The shaft of a servo motor turns at up to 6,000 rpm, passes 24 Nm and takes 640 N sideways, 25 mm in front of the flange face. Stations count back from that face. In front is a plain 24 k6 end, 50 mm long, with an M8 centre thread. A 30 mm seal runs from 2 to 9 mm. A 30 mm bearing sits from 13 to 29 mm, fitted from the front and held there by a circlip, and a 20 mm one from 167 to 181 mm. Four rotor hubs, 34 mm H7, fill 52 to 142 mm on two opposite 6 mm keys 90 mm long. A 4 mm ring lies at each end of them, the rear one bored 33.47 mm; all slide on hot from behind. At 190 mm an encoder needs a 1:10 taper, 9.25 mm at its mouth, and an M4 thread. Coolant reaches the seal. Build 12,000 a year.

The worst section is the 23.4 mm undercut at the front shoulder. There 16 Nm of bending gives 12.7 MPa and 24 Nm of torque 9.5 MPa, so plain C45 is ample. It is turned from bar, its keyways are milled, and all seats are ground between centres. The seal track is induction hardened against wear.

A 38 mm collar stops the front bearing on one side and the rotor's front ring on the other. The track is ground to 29.94 mm, so the bearing passes over it without scratching it. The circlip groove is 28.6 mm across.

The hub seat is 34 r6. Behind 135 mm it drops to about 33.5 mm: a hot hub can find the keys there before its seat begins, and the rear ring grips there afterwards. Two opposite keyways balance each other. A 60° centre at each end serves the grinding.

CAD program (CadQuery, mm):

```python
"""Shaft, built about Z: z = 0 is the flange face and the output end points to +Z, so stations behind the face are negative."""

import math
import cadquery as cq

PRESS = 0.05  # on diameter: the core seat is r6, in bores of H7
BEARING_FIT = 0.012  # m5
CORE_DRILL = {3: 2.5, 4: 3.3, 5: 4.2, 8: 6.8}
FLANGE_T = 10
FRONT_BEARING = (30, 62, 16)  # 6206, the fixed bearing
FRONT_BEARING_Z = -13
FRONT_BEARING_END_Z = FRONT_BEARING_Z - FRONT_BEARING[2]
HOUSING_L = 163
SHIELD_Z = -FLANGE_T - HOUSING_L
REAR_BEARING = (20, 47, 14)  # 6204, floating
REAR_BEARING_FACE = 6
STACK_Z = -52
SHEET = 0.5
LAMINATIONS = 180
STACK = LAMINATIONS * SHEET
STACK_END_Z = STACK_Z - STACK
SHAFT_END = (24, 50)  # 24 k6 x 50, plain; centre hole DIN 332 D M8
CENTRE_HOLE = (8, 25, 19)  # thread, depth drilled and tapped
SHAFT_RELIEF = (23.4, 2.5)  # undercut at the shoulder: across, wide
TRACK_D = 29.94  # under the seal; the bearing passes over it without touching
SHAFT_CLIP = (28.6, 1.5, 1.6)  # DIN 471 30 x 1.5: groove, ring, groove's width
COLLAR_D = 38
HUB_BORE = 34
PILOT_D = 33.5  # guides each hub onto the keys before the seat begins, and then takes the rear balance ring
PILOT_Z = STACK_END_Z + 7
NECK_D = 28
TAIL_D = 16
SHAFT_TAIL_Z = -190
TAPER = (9.25, 9)  # the encoder's 1:10 taper: mouth, depth
ENCODER_SCREW_TAP = (23, 20)
RING_T = 4
CORE_Z = STACK_Z + RING_T
CORE_END_Z = STACK_END_Z - RING_T
KEY = (6, STACK, 3.5, 2.8)  # DIN 6885 A, two opposite, so that they balance: width and height, length, depth in the shaft and in the hub
REAR_BEARING_Z = SHIELD_Z + REAR_BEARING_FACE


def lean(depth, degrees):
    """What a drafted face gains over a depth."""
    return abs(depth) * math.tan(math.radians(degrees))


def turned(points):
    """A closed outline of (radius, z), revolved about Z."""
    return cq.Workplane("XZ").polyline(points).close().revolve(360, (0, 0, 0), (0, 1, 0))


def band(inner_d, outer_d, z0, z1):
    """The half section of a plain ring."""
    return [(inner_d / 2, z0), (outer_d / 2, z0), (outer_d / 2, z1), (inner_d / 2, z1)]


def tapped_hole(size, drilled, tapped):
    """A blind thread from z = 0 down, at its major diameter, with the core drill's depth below it."""
    r = CORE_DRILL[size] / 2
    return turned([(0, 1), (size / 2, 1), (size / 2, -tapped), (r, -tapped), (r, -drilled), (0, -drilled - 0.6 * r)])


def shaft_steps():
    """Diameter and rear end of each step, from the output end."""
    return [(SHAFT_END[0] + 0.01, 0), (FRONT_BEARING[0] + BEARING_FIT, FRONT_BEARING_END_Z), (COLLAR_D, CORE_Z), (HUB_BORE + PRESS, CORE_END_Z - 1),
            (NECK_D, REAR_BEARING_Z), (REAR_BEARING[0] + BEARING_FIT, REAR_BEARING_Z - REAR_BEARING[2] - 0.5), (TAIL_D, SHAFT_TAIL_Z)]


SHAFT_CHAMFER = 0.8
SHAFT_FILLET = 0.5
CENTRE_CONE = (12.2, 3.6)  # mouth and depth of the centre hole's 60 degree cone
TAIL_CENTRE = 10.2  # mouth of the 60 degree centre before the encoder's taper

steps, tip = shaft_steps(), SHAFT_END[1]
profile, z, last = cq.Workplane("XZ").moveTo(0, tip), tip, 0
for d, end in steps:
    r = d / 2
    if d > last:
        profile = profile.lineTo(r - SHAFT_CHAMFER, z).lineTo(r, z - SHAFT_CHAMFER)
    else:
        profile = profile.lineTo(r + SHAFT_FILLET, z).tangentArcPoint((-SHAFT_FILLET, -SHAFT_FILLET))
    z, last = end, d
    following = next((a for a, b in steps if b < end), 0)
    if following > d:
        profile = profile.lineTo(r, end + SHAFT_FILLET).tangentArcPoint((SHAFT_FILLET, -SHAFT_FILLET))
    else:
        profile = profile.lineTo(r, end + SHAFT_CHAMFER).lineTo(r - SHAFT_CHAMFER, end)

shaft = (
    profile.lineTo(0, SHAFT_TAIL_Z).close().revolve(360, (0, 0, 0), (0, 1, 0))
    .cut(turned(band(SHAFT_CLIP[0], 32, FRONT_BEARING_Z, FRONT_BEARING_Z + SHAFT_CLIP[2])))
    .cut(turned(band(SHAFT_RELIEF[0], 26, 0, SHAFT_RELIEF[1])))
    .cut(turned(band(TRACK_D, 32, FRONT_BEARING_Z, 0)))
    .cut(turned([((PILOT_D + PRESS) / 2, CORE_END_Z - 2), ((PILOT_D + PRESS) / 2, PILOT_Z - 1), ((HUB_BORE + PRESS) / 2, PILOT_Z), (COLLAR_D / 2, PILOT_Z),
                 (COLLAR_D / 2, CORE_END_Z - 2)]))
)

# output end
shaft = shaft.cut(tapped_hole(*CENTRE_HOLE).translate((0, 0, tip))).cut(
    cq.Workplane(obj=cq.Solid.makeCone(CENTRE_CONE[0] / 2, CENTRE_CONE[0] / 2 - lean(CENTRE_CONE[1] + 1, 30), CENTRE_CONE[1] + 1,
                                       cq.Vector(0, 0, tip), cq.Vector(0, 0, -1)))
)

# encoder end
tail = cq.Vector(0, 0, SHAFT_TAIL_Z)
shaft = (
    shaft.cut(tapped_hole(4, *ENCODER_SCREW_TAP).rotate((0, 0, 0), (1, 0, 0), 180).translate(tail))
    .cut(cq.Workplane(obj=cq.Solid.makeCone(TAPER[0] / 2, (TAPER[0] - TAPER[1] / 10) / 2, TAPER[1], tail, cq.Vector(0, 0, 1))))
    .cut(cq.Workplane(obj=cq.Solid.makeCone(TAIL_CENTRE / 2, TAIL_CENTRE / 2 - lean(2, 30), 2, tail, cq.Vector(0, 0, 1))))
)

# keyways
for side in (1, -1):
    shaft = shaft.cut(
        cq.Workplane("YZ").workplane(offset=side * (HUB_BORE / 2 - KEY[2]))
        .center(0, STACK_Z - STACK / 2)
        .slot2D(KEY[1], KEY[0], 90)
        .extrude(side * KEY[0])
    )

result = shaft
```
